A servo motor hangs shaft-down over a robot's swivel gear, and this piece brings its torque to that gear's teeth: 35 N m steadily, 87 N m at peak, at up to 4,000 rpm, in grease. Down from the motor's flange, the 35 mm shaft has a shoulder at 8 mm and ends at 65 mm, with a 10 × 8 × 45 key and an M10 thread in its end; the gear, of 95 teeth, module 2.5 and 24 mm width, lies from 95 to 119 mm, with its axis 140 mm away. The housing leaves a passage of 60 mm diameter, and of 54 mm from 85 mm down; the reducer's face closes it at 125 mm. One goes into each of 400 robots a year.

Centre distance and module leave no choice of teeth: 2 × 140 / 2.5 − 95 = 17. Their root is 36.25 mm across, so the 35 mm shaft can't run through under them. The gear lies below the shaft's end anyway, so I make a long piece with a socket at the top and the teeth at the bottom.

The socket is 58 mm deep in a hub of 52 mm, which leaves 5 mm over the keyway and passes the 60 mm opening. An M10 screw from below, with its head sunk in the toothed end, pulls the hub against the shaft's shoulder. The shaft is 65 − 8 = 57 mm long below the shoulder, so in a socket of 57 mm its end could meet the floor first; at 58 mm it stays 1 mm clear. In a plain blind socket the slotting tool would have nothing to run into, so the keyway ends in a groove at the socket's foot, 44 mm in diameter and 6 mm wide, which leaves 4 mm of wall and lets the grinding wheel run out too.

Between hub and teeth a 35 mm neck, 20 mm long, lets the hob run out, if that is no more than 50 mm across: it then reaches 18 mm past the teeth, where one of 70 mm would reach 22 mm and cut into the hub.

The teeth are 47.5 mm across, pass the 54 mm bore, and are 26 mm wide to cover the gear by 1 mm a side. At peak they take 87 / 0.02125 = 4.1 kN, so I use 16MnCr5, hobbed and case-hardened, with the bore ground afterwards.

The model, in FreeCAD:

```python
"""Swivel pinion. z = 0 is its toothed end, 120 mm below the motor's flange, and z runs up toward the motor."""

import math
import FreeCAD as App
import Part
from FreeCAD import Vector


def evenly(count, first=0):
    return [first + 360 * k / count for k in range(count)]


BIG = {"shaft": 35, "key": (10, 8, 45)}
KEY_PROUD = 0.4
J1_MODULE = 2.5
J1_PINION = 17
BACKLASH = 0.05
SWIVEL_PINION = [(9, 0, 0.5), (J1_MODULE * (J1_PINION + 2) / 2, 0, 1), (J1_MODULE * (J1_PINION + 2) / 2, 26), (17.5, 26), (17.5, 46), (26, 46), (26, 112, 1), (17.5, 112, 1), (17.5, 60), (22, 60), (22, 54), (5.5, 54), (5.5, 10.5), (9, 10.5)]  # the groove at the socket's foot lets slotting tool and grinding wheel run out; the shaft ends 1 above the floor


def chamfered(corners):
    """The corners of a turned profile, with their chamfers drawn out."""
    out = []
    for before, (r, z, *size), after in zip(corners[-1:] + corners, corners, corners[1:] + corners):
        out += [(r + size[0] * (p[0] - r) / math.dist(p[:2], (r, z)), z + size[0] * (p[1] - z) / math.dist(p[:2], (r, z))) for p in (before, after)] if size else [(r, z)]
    return out


def section(profile):
    points = [Vector(r, 0, z) for r, z in chamfered(profile)]
    return Part.Face(Part.makePolygon(points + points[:1]))


def keyway_top(motor):
    return motor["shaft"] / 2 + KEY_PROUD * motor["key"][1] + 0.2


def keyway(motor, low, high):
    """DIN 6885 keyway of a hub, toward +x."""
    width = motor["key"][0]
    return Part.makeBox(keyway_top(motor), width, high - low, Vector(0, -width / 2, low))


def flank(module, teeth, root, tip):
    """One side of the gap between two involute teeth, as (radius, half its angle)."""
    pitch, pressure = module * teeth / 2, math.radians(20)
    base = pitch * math.cos(pressure)
    involute = lambda r: math.tan(a := math.acos(min(1, base / r))) - a
    start = max(base, pitch - root * module)
    radii = [start + (pitch + tip * module - start) * k ** 1.5 for k in (0, 0.25, 0.5, 0.75, 1)]
    return [(r, (math.pi * module / 2 + BACKLASH) / 2 / pitch - involute(pitch) + involute(r)) for r in [pitch - root * module] * (start > pitch - root * module + 0.01) + radii]


def gap_face(side):
    """The gap between two teeth from the points of one flank."""
    other = [Vector(p.x, -p.y, p.z) for p in side]
    curves = []
    for points in (side, other):
        curve = Part.BSplineCurve()
        curve.interpolate(points[-5:])
        curves.append(curve.toShape())
    tip = Part.LineSegment(side[-1], other[-1]).toShape()
    root = Part.makePolygon(other[-5::-1] + side[:-4])
    return Part.Face(Part.Wire([curves[0], tip, curves[1]] + root.Edges))


def spur_gaps(module, teeth, low, high):
    """What the hob takes out; one gap lies toward +x."""
    side = [Vector(r * math.cos(a), r * math.sin(a), low) for r, a in flank(module, teeth, 1.25, 1.25)]
    gap = gap_face(side).extrude(Vector(0, 0, high - low))
    return [gap.rotated(Vector(0, 0, 0), Vector(0, 0, 1), a) for a in evenly(teeth)]


def turned_piece(profile, cuts):
    """A turned blank less its teeth, flats, sockets and grooves."""
    blank = section(profile).revolve(Vector(0, 0, 0), Vector(0, 0, 1), 360)
    return blank.cut(cuts)


result = turned_piece(SWIVEL_PINION, spur_gaps(J1_MODULE, J1_PINION, -1, 27) + [keyway(BIG, 58, 113)])
Part.show(result)
```
